We need the plate that joins a robot arm's foot to a slotted machine table, 400 a year. Take the arm's vertical axis as datum.

- Table: M8 slot nuts on a 305 mm square. Only three corners get a screw. The table's edge is 185 mm from the axis.
- Foot: 178 mm square, with four M8 × 20 screws on a 150 mm square. The screws enter the plate by 10 mm.
- Two Ø5 × 16 dowels, pressed into the plate at (45, −78) and (−78, 45), locate the foot. They stand 6 mm proud.

The arm tips the foot with up to 346 N m in any direction and twists it about its axis with as much. Indoor use, 0 to 45 °C, with splashes.

The table's pattern is twice as wide as the foot's, so a flat plate is enough. I make it 340 mm square: 17.5 mm of metal lies outside each table screw's centre, and the edge stays 15 mm inside the table's.

Thickness comes from threads and bending. The foot screws need 10 mm of thread, so 12 mm keeps their tips off the table. When the arm tips over one edge, the one far screw holds 346 / 0.3225 = 1.07 kN. It bends the corner about the foot screw 110 mm away: 1,070 × 110 / (268 × 12² / 6) = 18 MPa, low for 6061-T6.

The plate is milled round its edge, then drilled, tapped and reamed. All four corners get a Ø9 hole, so any three can be used. The dowel holes are 0.02 mm under size for a press fit. There are also two spare M8 threads and one spare dowel hole.

CAD program (CadQuery, mm):

```python
"""Adapter plate."""

import cadquery as cq

PIN_PRESS = 0.02
CLEAR = {2: 2.4, 3: 3.5, 4: 4.5, 5: 5.5, 6: 6.6, 8: 9}
PLATE, PLATE_THICK, PLATE_BOLTS, SPARE_THREADS, SPARE_PIN = 340, 12, 305, ((0, -93), (-93, 0)), (16, -93)
FOOT_BOLTS = 150
FOOT_PINS = ((45, -78), (-78, 45))
FOOT_PIN = 5


def square(side):
    return [(x * side / 2, y * side / 2) for x, y in ((1, 1), (-1, 1), (-1, -1), (1, -1))]


def drill(body, points, diameter, z0, z1):
    holes = cq.Workplane("XY", origin=(0, 0, z0)).pushPoints(points).circle(diameter / 2).extrude(z1 - z0)
    return body.cut(holes)


plate = cq.Workplane("XY").box(PLATE, PLATE, PLATE_THICK, centered=(True, True, False))
plate = drill(plate, square(PLATE_BOLTS), CLEAR[8], 0, PLATE_THICK)
plate = drill(plate, [*square(FOOT_BOLTS), *SPARE_THREADS], 8, 0, PLATE_THICK)
plate = drill(plate, [*FOOT_PINS, SPARE_PIN], FOOT_PIN - PIN_PRESS, 0, PLATE_THICK)

result = plate
```
